Design the piece that ties a rear cross member to a corner post in an open steel frame. There are four corners to a frame, so 2000 a year, and one shape should serve them all.

Take the outer bottom corner, seen from the rear, as datum. The post is 32 x 4 angle, and your part is fixed for good to the inside of its rear leg. The cross tie is 40 x 4 angle, starts 32.5 in from the datum, and lies in the same plane as that leg. It takes four M6 x 16 bolts with 5.2 nuts, at 42, 67, 92 and 117 in and 18 up. Both angles have a 5 mm root radius. A 9 mm hole through the post, 17 in and 54 up, must stay open.

Each tie end brings about 200 N and 26 N m. It stands indoors.

A flat plate behind both angles does the job, laser cut from 4 mm S235. Tie, plate and nut take 4 + 4 + 5.2 = 13.2 of the 16 mm bolt.

The plate starts 9 in and 9 up, which clears the 4 mm walls and their 5 mm root radii. It reaches 76 up at the post, for a long weld, and slopes down to 32 at its far end, 130 in. There only the bolt row needs it.

The outer bolts are 75 apart, so 26 N m puts about 350 N on each, which is little for an M6. Their holes are 6.6. A 9 mm hole at 17 and 54 continues the post's hole. The plate is flat and has no countersinks, so turning it over gives the other hand.

CAD program (OpenSCAD, mm):

```openscad
// Rear gusset.

$fn = 96;

CLEAR_6 = 6.6;  // clearance holes
CLEAR_8 = 9;
WIDTH = 580;
LEG = 32;  // rolled angle; what lies inside it keeps clear of its root radius
WALL = 4;
ROOT = 5;
GUSSET_T = 4;
GUSSET_SET = WALL + ROOT;
REAR_BOLT_Z = 18;
REAR_BOLTS = [173, 198, 223, 248];
REAR_HOLE = [17, 54];

module outline() {
    polygon([
        [GUSSET_SET, GUSSET_SET],
        [130, GUSSET_SET],
        [130, LEG],
        [GUSSET_SET, 76]
    ]);
}

module gusset() {
    linear_extrude(height = GUSSET_T, center = true)
        difference() {
            outline();
            for (x = REAR_BOLTS)
                translate([WIDTH / 2 - x, REAR_BOLT_Z])
                    circle(d = CLEAR_6);
            translate(REAR_HOLE)
                circle(d = CLEAR_8);
        }
}

gusset();
```
